- Two 1.5 mm body panels of a driverless mower meet at an upright 3 mm gap. This part holds the small rear panel to the front one, from inside.
- Datum: the middle of the gap, on the panels' inner face; heights are from the ground.
- Above: a steel mounting foot whose underside is at 450 mm. It ends 19.5 mm behind the middle of the gap.
- Inward: the end of a chassis tube, 18 mm from the panels, at 410 to 450 mm. The body is lowered past it and must not touch it.
- Below: a castor's stem rises to 265 mm when the mowing deck is lifted.
- Load: a person's knee or hand against the rear panel, about 200 N.
- Rain and wheel spray. 40 a year.

The brace has to cover the gap, stay shallow and still resist a push from outside. A flat bar would be shallow but soft. I use a 40 × 15 × 2 tube in S235, laid flat against the panels.

Its 40 mm width gives each panel 18.5 mm of overlap for welding, and its rear edge stands only 0.5 mm past the foot's. The 15 mm depth leaves 3 mm to the chassis tube when the body comes down.

It is sawn to 150 mm. The top is welded under the foot, so a push on the panel goes into the chassis mounting and not only into the thin front sheet. The bottom ends at 300 mm, 35 mm above the raised castor. With 200 N at that free end the bending is 30 N m, about 33 MPa in this section. It needs no holes or folds.

The part in build123d (millimetres):

```python
"""Seam brace. Stands behind the seam, under the body's foot.

Drawn lying down: x runs up the brace from its lower end, 300 mm above the ground, and z points out to the panels.
The origin is in the middle of the tube, 7.5 mm inward of the panels' inner face.
"""

from build123d import *

BRACE = (40, 15, 2)
BRACE_FOOT_Z = 300
RAIL = (40, 60, 3)
RAIL_Z = 420
RAIL_TOP = RAIL_Z + RAIL[1] / 2


def box_section(width, height, wall):
    """Hollow section about the x axis."""
    with BuildSketch(Plane.YZ) as sketch:
        RectangleRounded(width, height, 1.5 * wall)
        RectangleRounded(width - 2 * wall, height - 2 * wall, 0.5 * wall, mode=Mode.SUBTRACT)
    return sketch.sketch


with BuildPart() as part:
    extrude(box_section(*BRACE), RAIL_TOP - BRACE_FOOT_Z)

result = part.part
```
